A walking exoskeleton pushes the wearer's right shin through a padded plate in front of it. The leg's tube runs outside the shin, and this part holds the plate on the tube. Datum: tube axis, at the plate's mid-height; x forward, y inward, z up the tube.

- Tube: 30 mm outside. The part must shift along it to suit the wearer, using a hand key.
- Shin plate: its front face lies on x = 51. Two M5 screws at y = 90, z = ±6 come from the leg's side.
- Level with the screws and ahead of the tube, leg and cuff stay within about 67 mm of x = −12, y = 90; elsewhere they stay beyond y = 19 ahead of the tube's axis, and behind it beyond y = 17 and at least 19 mm from the axis.
- The locked knee, 130 mm above, holds up to 124 N m, which puts 954 N on the plate, forward or back.
- Used indoors, against clothing: no sharp edges.
- Yearly need: 100.

The plate sits 90 mm inward of the tube, so 954 N also try to turn the bracket on it with 86 N m. A long split clamp answers both this and the height setting. The hub is 48 mm tall with a 3.5 mm wall, bored 30.03 mm and slit 1.5 mm at the rear, with two M5 screws across the slit. The fillet between hub and lug would run 1.2 mm under their 8.5 mm heads and lift that edge by 0.14 mm, so each head sits on a spot face 10 mm across that just skims the lug's outer side. Whether friction alone holds 86 N m has to be tested.

The arm curves round the front of the leg, clear of the cuff, and ends in a pad 15 mm thick with the two M5 threads. It is only 24 mm tall, half the hub. A pocket from below leaves a 3 mm web with ribs along both edges.

I mill it from 6061-T6 and anodise it. The upper rim is rounded 2 mm for the sake of clothing; tumbling before the anodising breaks the other edges.

CAD program (build123d, mm):

```python
"""Right shin bracket."""

import math
from functools import cache
from build123d import *

SEAM_W = 1.6
SEAM_DEEP = 0.4
COLLAR_WALL = 3.5
LUG_X = -22
LUG_W = 18
SLIT = 1.5
OUTER_TUBE = (30, 2.4)
SHIN_CENTRE = (-12, 90)
SHIN_SCREWS = (-6, 6)
SHIN_SEAM, SHIN_ARM = 58, [(8, -15), (66, 18, 60), (66, 106, 5), (51, 106, 3), (51, 40, 45), (-7, 16)]
SHIN_POCKET = [(25.2, -0.7, 5.1), (53, 15, 30), (61, 40, 5.1), (48.5, 44, 5.1), (36, 29, 30), (15.5, 21, 5.1)]
CUT = Mode.SUBTRACT


def outline(corners):
    """The face inside the corners."""
    points, bits = [Vector(c[0], c[1]) for c in corners], []
    for k, (corner, p) in enumerate(zip(corners, points)):
        if len(corner) < 3 or not corner[2]:
            bits.append((p, None, p))
            continue
        a, b = (points[k - 1] - p).normalized(), (points[(k + 1) % len(points)] - p).normalized()
        half = math.acos(a.dot(b)) / 2
        reach = corner[2] / math.tan(half)
        bits.append((p + a * reach, p + (a + b).normalized() * (corner[2] / math.sin(half) - corner[2]), p + b * reach))
    edges = []
    for (start, middle, end), (onward, _, _) in zip(bits, bits[1:] + bits[:1]):
        if middle is not None:
            edges.append(Edge.make_three_point_arc(start, middle, end))
        if (onward - end).length > 1e-6:
            edges.append(Edge.make_line(end, onward))
    return Face(Wire(edges))


def rect(x0, x1, y0, y1, r=0):
    return outline([(x0, y0, r), (x1, y0, r), (x1, y1, r), (x0, y1, r)])


def panel(width, height, r=0, at=(0, 0)):
    return rect(at[0] - width / 2, at[0] + width / 2, at[1] - height / 2, at[1] + height / 2, r)


def disc(diameter, at=(0, 0)):
    return Face(Wire.make_circle(diameter / 2, Plane((at[0], at[1], 0))))


def discs(diameter, points):
    return [disc(diameter, p) for p in points]


def slab(sketch, low, high, mode=Mode.ADD, on=Plane.XY):
    """Extrudes one sketch or several between two heights over a plane."""
    faces = [on.offset(min(low, high)) * f for s in (sketch if isinstance(sketch, list) else [sketch]) for f in s.faces()]
    extrude(faces, amount=abs(high - low), dir=on.z_dir, mode=mode)


def stepped_holes(points, steps, mouth, end, on):
    """Holes from the height mouth toward end; steps are (diameter, depth)."""
    way = math.copysign(1, end - mouth)
    section = outline([(0, mouth), *((d / 2, mouth + way * deep) for d, deep in steps), (0, mouth + way * steps[-1][1])])
    tool = Solid.revolve(Plane.XZ * section, 360, Axis.Z)
    add([on.location * Pos(*p) * tool for p in points], mode=CUT)


def drilled(points, diameter, mouth, end, on=Plane.XY):
    slab(discs(diameter, points), mouth, end, CUT, on)


def seated(points, diameter, mouth, end, on=Plane.XY, lead=0.4):
    """Fitted holes with a lead-in; with a wide lead, countersunk holes."""
    stepped_holes(points, [(diameter + 2 * lead, 0), (diameter, lead), (diameter, abs(end - mouth))], mouth, end, on)


def rim(builder, axis=Axis.Z, end=-1):
    return builder.faces().sort_by(axis)[end].outer_wire().edges()


def clamp_lugs(heights, low, high):
    """Slits a hub toward -x, with a screw across the slit at each height."""
    slab(rect(LUG_X - 8, 0, -SLIT / 2, SLIT / 2), low, high, CUT)
    drilled([(LUG_X, z) for z in heights], 5.5, 0, LUG_W / 2, Plane.XZ)
    drilled([(LUG_X, z) for z in heights], 5, 0, -LUG_W / 2, Plane.XZ)


@cache
def make_right_shin_bracket():
    hub = OUTER_TUBE[0] / 2 + COLLAR_WALL
    with BuildPart() as p:
        slab([disc(2 * hub), rect(LUG_X - 7, 0, -LUG_W / 2, LUG_W / 2, 2.5), outline([*SHIN_ARM, (0, 0)])], -36, 12)
        fillet([e for e in p.edges().filter_by(Axis.Z) if e.center().X < 0 and abs(math.hypot(e.center().X, e.center().Y) - hub) < 0.01], 5.1)
        fillet(rim(p), 2)
        slab(disc(300) - rect(-40, 24, -30, hub + 0.2, 23), -36, -12, CUT)
        slab(panel(2 * SEAM_DEEP, SEAM_W, 0, (SHIN_ARM[2][0], SHIN_SEAM)), -12, 12, CUT)
        slab(outline(SHIN_POCKET), -12, 9, CUT)
        seated([(0, 0)], OUTER_TUBE[0] + 0.03, -36, 12)
        drilled([(SHIN_CENTRE[1], z) for z in SHIN_SCREWS], 5, 40, 70, Plane.YZ)
        clamp_lugs((-24, 0), -36, 12)
        drilled([(LUG_X, z) for z in (-24, 0)], 10, LUG_W / 2 - 0.02, LUG_W / 2 + 1, Plane.XZ)  # spot faces: the fillet would lift the screws' heads
    return p.part


result = make_right_shin_bracket()
```
